A die sprayer's vertical gearbox sits beside its lance. Spray drifts sideways from the lance into the space ahead of and above the gearbox, and needs a screen there.

- Datum: the gearbox's axis.
- Mounting: the flat face of a 19 mm aluminium plate, on the gearbox's side. The plate ends 93 mm ahead of the axis and 105 mm above it.
- The gearbox is 115 mm square on the same face.
- The screen should reach at least 180 mm ahead and 195 mm above, but nothing may stand more than 250 mm ahead.
- It rides on the axis and is shaken at 5 m/s².
- Hot, oily mist and occasional knocks from tools. Make 60 a year.

Since the spray comes from the side, one flat plate parallel to the mounting face is enough, without bends. It starts 62 mm ahead of the axis, which leaves 4.5 mm to the gearbox. From there it widens forward and upward, to 200 mm ahead and 219 mm above. The lower front and upper rear are cut on a slant.

More than half of the plate stands free above its mounting, so I choose 9.53 mm S235, which will not drum or bend when a tool knocks it. It weighs 15,400 mm² x 9.53 mm x 7.85 g/cm³ = 1.15 kg, so shaking at 5 m/s² adds only 6 N.

Two M8 screws, 30 mm apart one above the other, hold it where it overlaps the mounting plate. One screw would let it swing.

Laser cutting gives the outline with its 8 mm rounded corners. The plate is then drilled, tumbled and powder-coated.

The part in CadQuery (millimetres):

```python
"""Spray shield. Stands ahead of the vertical gearbox, on the side toward the die.
The gearbox's axis runs along y through x = 48, z = 605; x points to the rear and z up, and y = 0 lies on the mounting plate's face."""

import cadquery as cq

PLATE = 9.53
CLEAR = 9  # M8
SPRAY_SHIELD_SCREWS = [(-30, 660), (-30, 690)]

shield = (
    cq.Workplane("XZ")
    .polyline([(-46, 642), (-14, 642), (-14, 730), (-70, 824), (-152, 824), (-152, 775)])
    .close()
    .extrude(-PLATE)
    .edges("|Y")
    .fillet(8)
    .faces("<Y")
    .workplane(origin=(0, 0, 0))
    .pushPoints(SPRAY_SHIELD_SCREWS)
    .hole(CLEAR)
)

result = shield
```
